- Protects cables where they leave a steel flange in a robot wrist. Three wires of 2 mm twist there, up to 175° either way, for the arm's whole life.
- Datum: the flange's outer face, going inward.
- The flange has a Ø9 bore from 0 to 2, then a Ø10.6 recess from 2 to 3.
- At 3 a steel tube with a 9 mm bore is pressed in and closes the recess.
- Plugs of up to 5.8 × 3.6 mm, key included, must pass, one after another.
- Nothing else can hold the part, and technicians can't reach it later.
- Dry, indoors; 900 a year.

Wire insulation rubbing on a steel edge would wear through, so the mouth gets a liner of acetal, which is slippery and needs no grease.

The largest plug is at most √(5.8² + 3.6²) = 6.8 mm across its corners. A 7.6 mm bore lets it through and leaves a 0.67 mm wall in the Ø9 hole. The sleeve is Ø8.94, an easy push fit.

A Ø10.5 collar, 0.95 mm thick, lies in the recess. Once the tube is pressed in above, the collar can't get out, so no glue or clip is needed. The 0.05 mm left over makes sure that the tube seats on the flange and not on plastic.

The sleeve stands 0.5 mm out of the flange, so the wires bend over acetal and never touch the steel corner. Both bore edges are chamfered, more on the tube's side. It is turned from rod and parted off.

CAD program (CadQuery, mm):

```python
"""Small wire bush. The flange's outer face is at z = -51, and +z goes inward."""

import math
import cadquery as cq

out = 53
tube_bore = 9
RIM_HEIGHT = 2  # the bright edge of a coupling ring

# heights along a joint's axis, from the output to the cap
flange_z = -out + RIM_HEIGHT
tube_z = flange_z + 3


def chamfered(corners):
    """(radius, z) points from (diameter, z) corners; a third number chamfers its corner."""
    points, flat = [], [(c[0] / 2, c[1]) for c in corners]
    for k, (corner, here) in enumerate(zip(corners, flat)):
        if len(corner) == 2:
            points.append(here)
            continue
        for other in (flat[k - 1], flat[(k + 1) % len(flat)]):
            share = corner[2] / math.dist(here, other)
            points.append(tuple(a + (b - a) * share for a, b in zip(here, other)))
    return points


def wire_bush_section():
    """Lines the output flange's mouth, where the wires twist; the centre tube's end holds its collar down."""
    hole, sleeve, collar, end, top = tube_bore - 1.4, tube_bore - 0.06, tube_bore + 1.5, flange_z - 0.5, tube_z - 0.05
    return [(hole, end, 0.3), (sleeve, end, 0.2), (sleeve, tube_z - 1), (collar, tube_z - 1), (collar, top), (hole, top, 0.5)]


corners = wire_bush_section()

result = cq.Workplane("XZ").polyline(chamfered(corners)).close().revolve(360, (0, 0, 0), (0, 1, 0))
```
